An underwater gripper has its gear motor and screw in a dry tube. Design that tube, for 150 m of sea water. Distances are from its front end.

1. Two clamps with a 36 mm bore hold it at 42 and 159 mm.
2. Both covers have spigots of 30.9 mm with one O-ring, 11.5 mm in from the tube's end. For the first 7 mm they are 1 mm thicker. The rear spigot is 16 mm long. Three radial M3 screws hold each cover, 4.5 mm from the end.
3. One rear screw points straight down. Its head drops into a hole in the plate below, at 195.5 mm, and keys the tube. One front screw points up.
4. The front cover's skirt reaches in to 71 mm. There it meets the motor mount's collar, 30.92 mm across and 6 mm long. Behind it the mount is 29.5 mm across.
5. When the gripper opens, the mount pushes rearward with up to 520 N.
6. Quantity: 60 a year.

Stock aluminium tube of 36 x 3 mm fits the clamps as it comes, so only the inside is worked. It is sawn to 200 mm, which puts the rear screws 195.5 mm from the front. Then it is bored from both ends, drilled in a jig and hard-anodised.

At the front a 31 mm bore runs 77.3 mm deep and ends on a shoulder. The mount's collar sits between this shoulder and the skirt, with 0.3 mm of play. The shoulder is only 0.5 mm high, but its 44 mm² of contact carry 520 N at 12 MPa. At the rear, 17 mm of seat is enough for the cover.

Both mouths open to 32 mm for the first 7 mm, then taper down. The 3.4 mm screw holes lie wholly in this wider part, so they can't cut an O-ring on its way in.

The wall at the seals is 2.5 mm, with a hoop stress of 1.5 x 36/5 = 11 MPa.

The model, in build123d:

```python
"""Gripper tube. Its rear end is at z = 0 and its front end at z = 200; +Y is up."""

import math
from build123d import *

CLEAR = {2: 2.4, 3: 3.4, 3.5: 4, 4: 4.5, 5: 5.5, 6: 6.6, 8: 8.5, 10: 10.5}
LOCK_Z, LOCK_START = 4.5, 90  # radial screws that keep a cover in its tube
LOCK_LAND, MOUTH_STEP = 7, 1  # wider where those screws pass, so that their holes don't cut the O-rings
GRIP_D = 36
GRIP_WALL = 3
GRIP_L = 200
GRIP_SEAT = 31
GRIP_SPIGOT = 16
GRIP_LOCKS = 3
MOUNT_Z = -107
MOUNT_L = 36
MOUNT_COLLAR = 6
Z = Vector(0, 0, 1)
DOWN = (Align.CENTER, Align.CENTER, Align.MAX)


def at(origin, z_dir=Z, x_dir=None):
    return Plane(origin=origin, x_dir=x_dir, z_dir=z_dir).location


def polar(radius, degrees):
    return radius * math.cos(math.radians(degrees)), radius * math.sin(math.radians(degrees))


def half_section(*corners):
    """The half section of a round piece from (diameter, z) or (diameter, z, chamfer)."""
    with BuildSketch(Plane.XZ) as sketch:
        with BuildLine():
            Polyline([(c[0] / 2, c[1]) for c in corners], close=True)
        make_face()
        for d, z, *bevel in corners:
            if bevel:
                chamfer(sketch.vertices().sort_by_distance((d / 2, z, 0))[0], bevel[0])
    return sketch.sketch


def sealed_tube(d, wall, length, seat, rear, front, land=LOCK_LAND):
    """The half section of a tube with a bored seal seat and a lead-in at each end."""
    bore, mouth, lead_in = d - 2 * wall, seat + MOUTH_STEP, 1.5
    way_in = [(mouth + 0.6, 0), (mouth, 0.8), (mouth, land), (seat, land + lead_in)] if land else [(mouth, 0), (seat, lead_in)]
    return half_section((d, 0), (d, length), *[(across, length - z) for across, z in way_in], (seat, length - front),
                        (bore, length - front), (bore, rear), (seat, rear), *reversed(way_in))


def blind(d, depth):
    Cylinder(d / 2, depth, align=DOWN, mode=Mode.SUBTRACT)


def radial(d, z, count, start=LOCK_START):
    """Places round a cylinder, looking outward."""
    return [at((*polar(d / 2, a), z), (*polar(1, a), 0), Z) for a in (start + 360 * k / count for k in range(count))]


def rear_locks(d):
    """The first looks down, and its head keys the gripper to the bottom plate."""
    return radial(d, LOCK_Z, GRIP_LOCKS, -LOCK_START)


MOUNT_FRONT = MOUNT_Z + MOUNT_L
GRIP_SEATS = (GRIP_SPIGOT + 1, MOUNT_COLLAR - MOUNT_FRONT + 0.3)

with BuildPart() as tube:
    revolve(sealed_tube(GRIP_D, GRIP_WALL, GRIP_L, GRIP_SEAT, *GRIP_SEATS), Axis.Z)
    with Locations(rear_locks(GRIP_D) + radial(GRIP_D, GRIP_L - LOCK_Z, GRIP_LOCKS)):
        blind(CLEAR[3], 2 * GRIP_WALL)

result = tube.part
```
